Design the lower side panel that holds an emergency stop button. It closes the space between the chassis band and the outside, where cables run.

Measure y from the seam at the vehicle's middle, and heights from the floor. The seam to the next panel lies at y 1420, and the cover above ends at 320. Three brackets offer M5 threads at y 75, 710 and 1345, each at heights 200 and 295. Their faces stand 69 mm out from the band, and their lower ends are at height 180. The button has an M22 neck and goes at y 135, height 250; people strike it with the palm. From below, the gap to the band must be closed to 10 mm or less. The panel comes off for service, and meets splashes and trolley knocks. Forty a year.

A single L-shaped fold does both jobs: an upright face 153 high, and a lip 66 deep that turns in under the brackets and stops 5 mm short of the band. The lip also stiffens the long lower edge against trolley knocks.

I take 2 mm DC01, laser-cut, folded once and powder coated. The panel is 1418 long, so each seam is shared with a 1 mm margin. It ends at height 318, 2 mm under the cover.

Six 5.5 mm holes match the brackets. The 22.5 mm button hole lies only 60 mm along from the first pair of screws, so a blow on the button goes almost straight into a bracket and the thin sheet hardly bends.

The part in CadQuery (millimetres):

```python
"""Button skirt."""

import cadquery as cq

BEAM_Z = 320
SKIRT_Z = 165
SKIRT_T = 2
SKIRT_SEAM = 1420
SKIRT_LIP = 66
SEAM_GAP = 2
SKIRT_SCREWS_Y = (75, 710, 1345)
SKIRT_SCREWS_Z = (200, 295)
FITTING_Z = 250
SIDE_BUTTON_Y = 135
CLEAR = {3: 3.4, 4: 4.5, 5: 5.5, 6: 6.6, 8: 9, 10: 11, 12: 13.5, 14: 15.5, 16: 17.5}


def make_button_skirt():
    """Its lip closes the gap to the band from below. Origin: the middle of its lower outer edge."""
    length = SKIRT_SEAM - SEAM_GAP
    height = BEAM_Z - SEAM_GAP - SKIRT_Z
    section = [
        (-SKIRT_LIP, 0),
        (0, 0),
        (0, height),
        (-SKIRT_T, height),
        (-SKIRT_T, SKIRT_T),
        (-SKIRT_LIP, SKIRT_T),
    ]
    screws = [(y - SKIRT_SEAM / 2, z - SKIRT_Z) for y in SKIRT_SCREWS_Y for z in SKIRT_SCREWS_Z]
    return (
        cq.Workplane("XZ", origin=(0, length / 2, 0))
        .polyline(section)
        .close()
        .extrude(length)
        .edges(cq.selectors.NearestToPointSelector((0, 0, 0)))
        .fillet(2 * SKIRT_T)
        .edges(cq.selectors.NearestToPointSelector((-SKIRT_T, 0, SKIRT_T)))
        .fillet(SKIRT_T)
        .copyWorkplane(cq.Workplane("YZ"))
        .pushPoints(screws)
        .hole(CLEAR[5], SKIRT_T)
        .pushPoints([(SIDE_BUTTON_Y - SKIRT_SEAM / 2, FITTING_Z - SKIRT_Z)])
        .hole(22.5, SKIRT_T)  # IEC 60947-5-1
    )


result = make_button_skirt()
```
